An action camera of 35 g floats on four rubber dampers above a drone's nose. This part is the fixed lower plate that holds the dampers.

Coordinates in mm from the frame's centre, heights from the deck:
- Dampers at (±12.5, -37.5), (0, -29.2) and (0, -45.8). Each has a neck 5 in diameter and 3 long, with a flange 7.8 x 1.2 below it and a wider belly above.
- M2 screws from above at (±5.5, -36.5) and (±7, -24), through the deck.
- Another screw head, 3.5 x 1.2, lies on the deck at (0, -23.5). A 1.3 hex key must reach it with this part in place.
- The dampers are pulled in by hand and replaceable.
- Yearly need: 300.

The damper necks are 3 mm long, so the plate is 3 mm thick and flange and belly hold it without play. The holes are 5 mm, the size of the neck.

The lower flanges need room above the deck. Feet 1.5 mm high at the four screws give them 0.3 mm. The feet are 5.4 mm across: the front pair then stands just under 0.5 mm from the nearest flanges, and the screws clamp through solid material.

The outline is the hull round the dampers merged with the hull round the screws, with no loose arms. A 3 mm slot over the extra screw lets the key down.

PA12 powder printing suits the number and needs no tool. The part lies flat, so that the damper seats come out round and do not cut the silicone.

The model, in OpenSCAD:

```openscad
// Mount base; z = 0 is the plate's underside, 1.5 mm above the deck, where the feet stand.

$fn = 96;

M2_PRINT = 2.4;  // M2 clearance in a print
POST = 23.5;  // the extra screw on the deck, forward of the frame's centre
MOUNT_Y = -37.5;
DAMPER_X = 12.5;
DAMPER_Y = 8.3;
DAMPERS = [[DAMPER_X, MOUNT_Y], [0, MOUNT_Y + DAMPER_Y], [-DAMPER_X, MOUNT_Y], [0, MOUNT_Y - DAMPER_Y]];
MOUNT_T = 3;
MOUNT_R = 4.7;
NOSE_SCREW = [5.5, -36.5];
EAR_SCREW = [7, -24];
MOUNT_SCREWS = [NOSE_SCREW, EAR_SCREW, [-EAR_SCREW[0], EAR_SCREW[1]], [-NOSE_SCREW[0], NOSE_SCREW[1]]];
MOUNT_EAR_R = 4.3;
MOUNT_FOOT_D = 5.4;
MOUNT_FOOT_H = 1.5;
KEY_WAY = 3;  // lets a key down to the extra screw
DAMPER_NECK = 5;
eps = 0.01;

// The convex outline that runs at a radius round these points.
module round_about(points, radius) {
    hull()
        for (p = points)
            translate(p) circle(radius);
}

module holes(points, d) {
    for (p = points)
        translate([p[0], p[1], -MOUNT_FOOT_H - eps])
            cylinder(d = d, h = MOUNT_FOOT_H + MOUNT_T + 2 * eps);
}

difference() {
    union() {
        linear_extrude(MOUNT_T)
            difference() {
                union() {
                    round_about(DAMPERS, MOUNT_R);
                    round_about(MOUNT_SCREWS, MOUNT_EAR_R);
                }
                round_about([[0, -POST], [0, 2 * MOUNT_EAR_R - POST]], KEY_WAY / 2);
            }
        // feet, which leave room for the dampers' lower flanges
        for (p = MOUNT_SCREWS)
            translate([p[0], p[1], -MOUNT_FOOT_H])
                cylinder(d = MOUNT_FOOT_D, h = MOUNT_FOOT_H + eps);
    }
    holes(DAMPERS, DAMPER_NECK);
    holes(MOUNT_SCREWS, M2_PRINT);
}
```
